Design the side plate that stiffens a touch screen's housing on a reception robot. The screen sits above a larger display and leans back 17 degrees more; measure from the fold between them, up the screen's face and back from it.

The screen's frame is a 3 mm aluminium bar, 20 mm deep, and your plate continues its outer face backwards. At the fold it meets a matching side plate of the lower housing, 2 mm thick, on the plane that halves the angle, from 20 to 85 mm deep. Both joints are permanent and get coated over.

A forearm lies close behind near the fold, and well clear higher up. The room kept for your plate ends at a line, so stay in front of it: from 86 mm deep at 13 mm up to 25 mm deep at 97 mm up. A visitor presses with 50 N, 117 mm above the fold, shared by two plates. 300 a year; the sides are the same part turned over.

The press tries to fold the screen back: 50 × 0.117 = 5.9 N m, or 2.9 N m for each plate. The plate works as a gusset, so its depth at the fold matters most.

There it uses the full 65 mm behind the frame, with its edge cut at 8.5 degrees to meet the lower plate. In 2 mm sheet that joint sees 2,900 × 6 / (2 × 65.7²) = 2 MPa. Thickness is therefore set by the neighbour: 2 mm matches the lower plate, so the seam can be dressed flush.

From 85 mm the rear edge falls straight to 24 mm deep at 97 mm up, 1 mm in front of the line you gave. Only the deep end comes close to the forearm. It then fades to a 2 mm strip behind the frame, ending 115 mm up.

The plate is laser-cut flat from 5052-H32, which welds well, and has no bends or holes, so one cut serves both sides. It is welded on and powder coated with the housing.

CAD program (OpenSCAD, mm):

```openscad
// Upper cheek, lying flat: from the fold, x runs up the screen's face and y back from it; z is the sheet's thickness.

$fn = 96;

display_lean = 12;
screen_lean = 29;
rim_depth = 20;
panel_t = 2;
mitre = tan((screen_lean - display_lean) / 2);
rim_end = -rim_depth * mitre;
cheek_depth = 85;
upper_cheek = [
    [-rim_end, rim_depth],
    [cheek_depth * mitre, cheek_depth],
    [97, 24],
    [115, 22],
    [115, rim_depth]
];

linear_extrude(height = panel_t)
    polygon(upper_cheek);
```
